Middle section of a fanless servo motor: it holds the stator, joins both end shields and sheds most of about 230 W to still air. Distances run from its rear face; 90° is the top.
- Length 228 mm between the shields. Spigots: front 122.9 mm, rear 119.9 mm, each 7 long.
- Stator 121.9 mm across, from 48 to 188, glued in from the front.
- M6 screws on a 142 mm circle: front at 60, 120, 240, 300°; rear at 30, 150, 210, 330°; up to 15 mm deep.
- Four M10 mounting bolts on a 165 mm circle, on the diagonals, need 24 mm clear behind the front.
- Top, at 26: a 42 mm square connection base that must make earth contact; pilot 23.9 mm, O-ring 25 x 2, four M4 on a 32 mm square.
- Top, at 156: M5 earthing screw to the stator.
- Top, at 142.5 and 212.5, 6 mm toward 180°: 2 mm plate pins.
- Pocket 155 mm wide; 3,000 a year.

The section is the same from end to end and must cool, so I extrude it in 6063-T6; 3,000 a year pays for the die. It is 140 mm across four panels 92 mm wide. R12 reliefs at the corners clear the mounting bolts.

Each panel has three grooves along both edges, 4 mm wide and deep. They lie where the square section is thickest: 11.2 mm stays between groove and stator seat, against 9 mm at the panel's middle.

The bore steps from 123 to 122 to 120 mm, so the stator enters from the front and stops on a 1 mm shoulder. The M6 threads are 17 mm deep. All eight leave only 1.5 mm under a groove, which limits their tightening torque.

The base gets a seat milled 0.3 mm deep and left unpainted, for the earth. Its M4 holes are blind, so they cannot leak.

The model, in build123d:

```python
"""Housing."""

import math
from functools import cache
from build123d import *

FRAME = 140
TAP_DRILL = {2.5: 2.05, 3: 2.5, 4: 3.3, 5: 4.2, 6: 5.0, 8: 6.8, 16: 14.5}
DRILL_POINT = 140
GLAND = {1.5: (1.15, 2.1), 2: (1.55, 2.7)}  # O-ring cord: depth and width of its groove, for 23 % squeeze and 75 % fill
FLANGE_T = 18
TIE_CIRCLE = 142
TIE_THREAD = 6
FRONT_TIES, REAR_TIES = (60, 120, 240, 300), (30, 150, 210, 330)
FRONT_SPIGOT_D = 123
REAR_SPIGOT_D = 120
HOUSING_L, PANEL_W, RELIEF_R = 228, 92, 12
GROOVE_FIRST, GROOVE_PITCH, GROOVE_COUNT, GROOVE_W, GROOVE_DEPTH = 30, 6, 3, 4, 4
TIE_TAP, BASE_TAP = (TIE_THREAD, 17, 21), (4, 8.2, 9.6)
BASE_SEAT_W, BASE_SEAT_DEPTH = 43, 0.3  # milled and left bare, to earth the housing through the power base
HOUSING_X = -FLANGE_T - HOUSING_L
PLATE_X = -68.5
PLATE_Y = -6
PLATE_PINS = 70
PIN_D = 2
PIN_HOLE_DEPTH = 6
STACK_L = 140
STACK_X = -198
STATOR_D = 122
NOTCH_ANGLES = (90, 210, 330)
CORE_SCREW_X = -90
CORE_SCREW_D = 5
BLOCK_X = -220
BASE_CORNER = 4
BASE_HOLES = 32
BASE_PILOT_D = 24
BASE_SEAL_D = 29.4


def polar(radius, angle):
    return radius * math.cos(math.radians(angle)), radius * math.sin(math.radians(angle))


def on_circle(diameter, angles, z=0):
    return [(*polar(diameter / 2, angle), z) for angle in angles]


def on_square(side):
    return [(x * side / 2, y * side / 2) for x, y in ((1, 1), (-1, 1), (-1, -1), (1, -1))]


def turned_by(points, angle):
    c, s = polar(1, angle)
    return [(x * c - y * s, x * s + y * c, *radius) for x, y, *radius in points]


def outline(points, plane=Plane.XY):
    """A closed sketch through corners (x, y); a third number rounds that corner."""
    if sum(a[0] * b[1] - a[1] * b[0] for a, b in zip(points, [*points[1:], points[0]])) < 0:
        points = points[::-1]
    with BuildSketch(plane) as sketch:
        Polygon(*[point[:2] for point in points], align=None)
        for radius in sorted({point[2] for point in points if len(point) > 2}):
            corners = [Vector(point[:2]) for point in points if point[2:] == (radius,)]
            fillet([v for v in sketch.vertices() if any((Vector(v) - c).length < 1e-5 for c in corners)], radius)
    return sketch.sketch


def half_section(points):
    """Corners (radius, z) of a round piece, to revolve about Z."""
    return outline(points, Plane.XZ)


def radial(angle, radius, z):
    """The plane that looks outward at this place on a round piece; its x runs along the axis."""
    return Plane((*polar(radius, angle), z), x_dir=(0, 0, 1), z_dir=(*polar(1, angle), 0))


def point_length(diameter):
    return diameter / 2 / math.tan(math.radians(DRILL_POINT / 2))


@cache
def drilled(diameter, depth):
    """What a drill takes away below z = 0."""
    with BuildPart() as cutter:
        revolve(half_section([(0, 0), (diameter / 2, 0), (diameter / 2, -depth), (0, -depth - point_length(diameter))]), Axis.Z)
    return cutter.part


@cache
def tapped(thread, depth, drill_depth):
    """A blind tapped hole below z = 0, with the thread at its major diameter."""
    with BuildPart() as cutter:
        add(drilled(TAP_DRILL[thread], drill_depth))
        Cylinder(thread / 2, depth, align=HANGING)
    return cutter.part


HANGING = (Align.CENTER, Align.CENTER, Align.MAX)


def cross_corners(grooves=True):
    """Four panels with relieved corners, counterclockwise from the top right; with or without the cooling grooves."""
    top, side, edge = FRAME / 2, PANEL_W / 2, 0.6 if grooves else 1.5
    middles = [GROOVE_FIRST + k * GROOVE_PITCH for k in range(GROOVE_COUNT)] if grooves else []
    quarter = [(side, side, RELIEF_R), (side, top, edge)]
    for x in sorted(middles + [-x for x in middles], reverse=True):
        a, b = x + GROOVE_W / 2, x - GROOVE_W / 2
        quarter += [(a, top, edge), (a, top - GROOVE_DEPTH, 1.5), (b, top - GROOVE_DEPTH, 1.5), (b, top, edge)]
    quarter.append((-side, top, edge))
    return [corner for k in range(4) for corner in turned_by(quarter, 90 * k)]


STATOR_SEAT = STACK_X - HOUSING_X
HOUSING_BORE = [(FRONT_SPIGOT_D / 2 + 0.6, HOUSING_L), (FRONT_SPIGOT_D / 2, HOUSING_L - 1.5), (FRONT_SPIGOT_D / 2, STATOR_SEAT + STACK_L + 4),
                (STATOR_D / 2, STATOR_SEAT + STACK_L + 2), (STATOR_D / 2, STATOR_SEAT), (REAR_SPIGOT_D / 2, STATOR_SEAT), (REAR_SPIGOT_D / 2, 1.5), (REAR_SPIGOT_D / 2 + 0.6, 0)]
BASE_PLANE = radial(90, FRAME / 2 - BASE_SEAT_DEPTH, BLOCK_X - HOUSING_X)
CORE_SCREW_PLANE = radial(NOTCH_ANGLES[0], FRAME / 2, CORE_SCREW_X - HOUSING_X)
PIN_PLACES = [(PLATE_Y, PLATE_X - HOUSING_X + side * PLATE_PINS / 2) for side in (-1, 1)]

with BuildPart() as housing:
    extrude(outline(cross_corners()), HOUSING_L)
    revolve(half_section([(0, HOUSING_L), *HOUSING_BORE, (0, 0)]), Axis.Z, mode=Mode.SUBTRACT)
    with Locations(*on_circle(TIE_CIRCLE, FRONT_TIES, HOUSING_L), *[Location(p, (180, 0, 0)) for p in on_circle(TIE_CIRCLE, REAR_TIES)]):
        add(tapped(*TIE_TAP), mode=Mode.SUBTRACT)
    with BuildSketch(BASE_PLANE):
        RectangleRounded(BASE_SEAT_W, BASE_SEAT_W, BASE_CORNER)
    extrude(amount=1, mode=Mode.SUBTRACT)
    with Locations(BASE_PLANE):  # lead exit, its seal and the screws of the base
        Cylinder(BASE_PILOT_D / 2, 15, align=HANGING, mode=Mode.SUBTRACT)
        Cylinder(BASE_SEAL_D / 2, GLAND[2][0], align=HANGING, mode=Mode.SUBTRACT)
        with Locations(*on_square(BASE_HOLES)):
            add(tapped(*BASE_TAP), mode=Mode.SUBTRACT)
    with Locations(*[Location((x, FRAME / 2, z), (-90, 0, 0)) for x, z in PIN_PLACES]):
        add(drilled(PIN_D, PIN_HOLE_DEPTH), mode=Mode.SUBTRACT)
    with Locations(CORE_SCREW_PLANE):
        Cylinder(CORE_SCREW_D / 2, 15, align=HANGING, mode=Mode.SUBTRACT)

result = housing.part
```
